A battery isolator and a key switch sit on the rear of a vehicle that may back into things. They need a sunken mounting. Datum: the outer face of the 1.21 mm rear cover, centre of its opening.
- Opening: 124 mm wide, 75 mm high; M3 screw holes in the cover 74 mm either side and 28 mm above and below.
- Isolator: 48 mm knob, 17 mm high, 22 mm neck, with an anti-turn lug 3 mm wide on top and a 5 mm peg 19 mm below its centre. Contact block behind, 54 x 60 mm.
- Key switch: 30 mm head, 14 mm high, 22 mm neck with the same lug.
- Neither may stand out of the cover.
- Room behind: at least 100 mm.
- The isolator is turned by hand, sometimes in a hurry. 60 a year.

A folded box puts both switches below the surface. It is laser cut and bent from 1.52 mm DC01. The mounting floor lies 30 mm behind the cover's face, so the 17 mm knob ends 13 mm inside.

The isolator sits 25 mm to one side of the middle and the key switch 34 mm to the other. That leaves 20 mm between knob and key head, and 13 mm from the knob to the walls for fingertips.

Each 22.3 mm hole has a 3.2 mm notch for the lug. The isolator also gets a 5.3 mm hole for its peg, which takes the turning force at a longer lever.

Two 20 mm flanges at the ends lie behind the cover and have 4.2 mm holes for M3 clinch nuts, since nobody can hold a loose nut in there. The walls run on to close the corners, so the box needs no welding.

The part in CadQuery (millimetres):

```python
"""Switch recess. z = 0 is the cover's inner face, 1.21 behind the datum; +z points out of the vehicle, and -y is up."""

import cadquery as cq

SKIN = 1.21
BOX_T = 1.52
CLINCH = {3: (4.2, 6.3, 1.5), 4: (5.4, 7.9, 2)}  # self-clinching nuts: hole, body, height
PANEL_HOLE = 22.3
NOTCH_W, NOTCH_REACH, NOTCH_PLAY = 3.2, 12.95, 0.3  # its key notch, for switches that are turned
GAP = 0.4
SOCKET_RECESS = (124, 75, 70)
SOCKET_SCREWS = [(x, z) for x in (-74, 74) for z in (-28, 28)]
RECESS_FLANGE = 20
SWITCH_RECESS = (*SOCKET_RECESS[:2], 30)
ISOLATOR_X = 25
RELEASE_X = -34
ISOLATOR_PEG_D, ISOLATOR_PEG_AT = 5, (0, 19)  # takes the knob's torque
SIDES = (1, -1)


def bent(sheet, corners, r):
    """The sheet with the edges whose middles are at the corners rounded to the radius r."""
    edges = [sheet.edges(cq.selectors.NearestToPointSelector(c)).val() for c in corners]
    return sheet.newObject(edges).fillet(r)


def channel(across, along, deep, t):
    """A U that stands on its back, by its inside sizes."""
    y = along / 2
    sheet = (
        cq.Workplane("YZ", origin=(t - across / 2, 0, 0))
        .polyline([
            (-y - t, 0), (-y, 0), (-y, -deep), (y, -deep),
            (y, 0), (y + t, 0), (y + t, -deep - t), (-y - t, -deep - t),
        ])
        .close()
        .extrude(across - 2 * t)
    )
    sheet = bent(sheet, [(0, s * (y + t), -deep - t) for s in SIDES], 2 * t)
    return bent(sheet, [(0, s * y, -deep) for s in SIDES], t)


def hat(across, along, deep, foot, t):
    """A top hat that hangs from its feet, by its inside sizes."""
    x = across / 2
    tip = x + t + foot
    sheet = (
        cq.Workplane("XZ", origin=(0, along / 2 - t, 0))
        .polyline([
            (-tip, 0), (-x, 0), (-x, -deep), (x, -deep), (x, 0), (tip, 0),
            (tip, -t), (x + t, -t), (x + t, -deep - t), (-x - t, -deep - t), (-x - t, -t), (-tip, -t),
        ])
        .close()
        .extrude(along - 2 * t)
    )
    outside = [(s * x, 0, 0) for s in SIDES] + [(s * (x + t), 0, -deep - t) for s in SIDES]
    inside = [(s * (x + t), 0, -t) for s in SIDES] + [(s * x, 0, -deep) for s in SIDES]
    return bent(bent(sheet, outside, 2 * t), inside, t)


def recess(across, along, deep, screws):
    """A folded box, open toward +z, its flanges at z = 0 on the two ends of x."""
    t = BOX_T
    box = hat(across, along, deep, RECESS_FLANGE, t).union(channel(across, along, deep, t))
    for s in SIDES:  # the walls run on and close the corners
        box = box.union(
            cq.Workplane("XY", origin=(s * (across + t) / 2, 0, -2 * t))
            .rect(t, along - GAP)
            .extrude(-(deep - 3 * t))
        )
        box = box.union(
            cq.Workplane("XY", origin=(0, s * (along + t) / 2, 0))
            .rect(across - GAP, t)
            .extrude(-(deep - t))
        )
    return (
        box.copyWorkplane(cq.Workplane("XY"))
        .pushPoints(screws)
        .circle(CLINCH[3][0] / 2)
        .cutBlind(-2 * t)
    )


wide, high, deep = SWITCH_RECESS
through = -deep - BOX_T
result = (
    recess(wide, high, deep - SKIN, SOCKET_SCREWS)
    .copyWorkplane(cq.Workplane("XY"))
    .pushPoints([(ISOLATOR_X, 0), (RELEASE_X, 0)])
    .circle(PANEL_HOLE / 2)
    .cutBlind(through)
    .pushPoints([(x, -NOTCH_REACH / 2) for x in (ISOLATOR_X, RELEASE_X)])  # -y is up
    .rect(NOTCH_W, NOTCH_REACH)
    .cutBlind(through)
    .pushPoints([(ISOLATOR_X + ISOLATOR_PEG_AT[0], ISOLATOR_PEG_AT[1])])
    .circle((ISOLATOR_PEG_D + NOTCH_PLAY) / 2)
    .cutBlind(through)
)
```
